The frame of our benchtop machine stands on four levelling feet, and each needs something solid to screw into. Please design that piece; we use 800 a year.

It goes under a corner of the welded frame, where a hollow post 25 mm square with 2 mm walls meets two rails 25 mm wide. Their undersides are level, 80 mm above the bench. The foot has an M12 stem, whose axis lies 14 mm from both outer faces of the corner and which runs up into the post. The foot's pad and hexagon take up the lowest 44 mm, and a lock nut 10.8 mm high is tightened from below. Keep within 20 mm below the frame, and don't project beyond its outer faces.

On an uneven bench two diagonal feet carry the loaded machine: 93 × 9.81 / 2 = 456 N each. People will also drag it sideways. The room is dry.

A 2 mm tube wall can't hold an M12 thread, so the foot gets a plate of its own: 50 × 50 mm, laser-cut from 12 mm steel.

Its outer edges line up with the frame's corner. From there it reaches 25 mm past the post under both rails, so that the welds tie all three tubes together and a sideways drag isn't left to the post alone.

The M12 thread goes right through, 14 mm from the two outer edges. The 12 mm thickness gives one full diameter of engagement, slightly more than a standard nut. It also leaves 80 − 12 − 10.8 − 44 = 13 mm between lock nut and hexagon, by which the frame can be lowered.

The hole is drilled and tapped once the frame is welded, so that welding heat can't distort the thread or tilt it. It starts as an 8 mm pilot hole, laser-cut with the outline, which vents the post during welding: the post's top is capped, and in a sealed tube the hot air would blow through the last weld. The 2.5 mm corner radius follows the tubes.

The model, in CadQuery:

```python
"""Foot plate. The origin is on the foot's axis, level with the frame's underside; the frame's outer corner lies toward -x and -y."""

import cadquery as cq

TUBE_R = 2.5
FOOT_PLATE, FOOT_PLATE_T, FOOT_INSET, FOOT_THREAD = 50, 12, 14, 12

result = (
    cq.Workplane("XY")
    .center(FOOT_PLATE / 2 - FOOT_INSET, FOOT_PLATE / 2 - FOOT_INSET)
    .rect(FOOT_PLATE, FOOT_PLATE)
    .extrude(-FOOT_PLATE_T)
    .edges("|Z")
    .fillet(TUBE_R)
    .faces(">Z")
    .workplane(origin=(0, 0, 0))
    .hole(FOOT_THREAD)
)
```
